- 24,000 a year, for the wheels of a desktop engraver.
- Job: hold a wheel's ball bearing 9.5 mm from an acrylic plate, on an M5 axle that clamps plate, spacer and bearing together.
- Datum: the axle's centre line.
- Bearing side: only the inner ring, 5 mm bore and 8.5 mm outside, may be touched. Everything beyond it turns.
- Plate side: flat acrylic with a 5.2 mm axle hole. Pressure on it should stay under 15 MPa.
- Clamping force: about 500 N.
- Indoors, with dust.

The two ends ask for opposite things. Acrylic wants a broad face; the bearing allows no more than 8.5 mm.

So this is a 10 mm round, 9.5 mm long, with a 1 mm chamfer at one end that leaves an 8 mm nose for the inner ring. The other end has only a 0.3 mm edge break. Its 9.4 mm face round a 5.2 mm hole is 48 mm², and 500 N makes 10 MPa. A plain 8 mm sleeve would have 29 mm² and press the acrylic with 17 MPa.

It is turned from 10 mm aluminium bar, whose outside needs no cut. At this number that saves time on every piece, and 17 MPa on the nose is nothing for 6061-T6. The bore clears the M5 axle by 0.2 mm.

CAD program (CadQuery, mm):

```python
"""Wheel spacer. Its wide face lies on the plate; its nose touches only the bearing's inner ring."""

import cadquery as cq

AXLE_HOLE = 5.2
SPACER_D, SPACER_L, SPACER_EDGE, SPACER_NOSE = 10, 9.5, 0.3, 8

result = (
    cq.Workplane("XY")
    .circle(SPACER_D / 2)
    .extrude(SPACER_L)
    .faces("<Z")
    .edges()
    .chamfer(SPACER_EDGE)
    .faces(">Z")
    .edges()
    .chamfer((SPACER_D - SPACER_NOSE) / 2)
    .faces(">Z")
    .workplane()
    .hole(AXLE_HOLE)
)
```
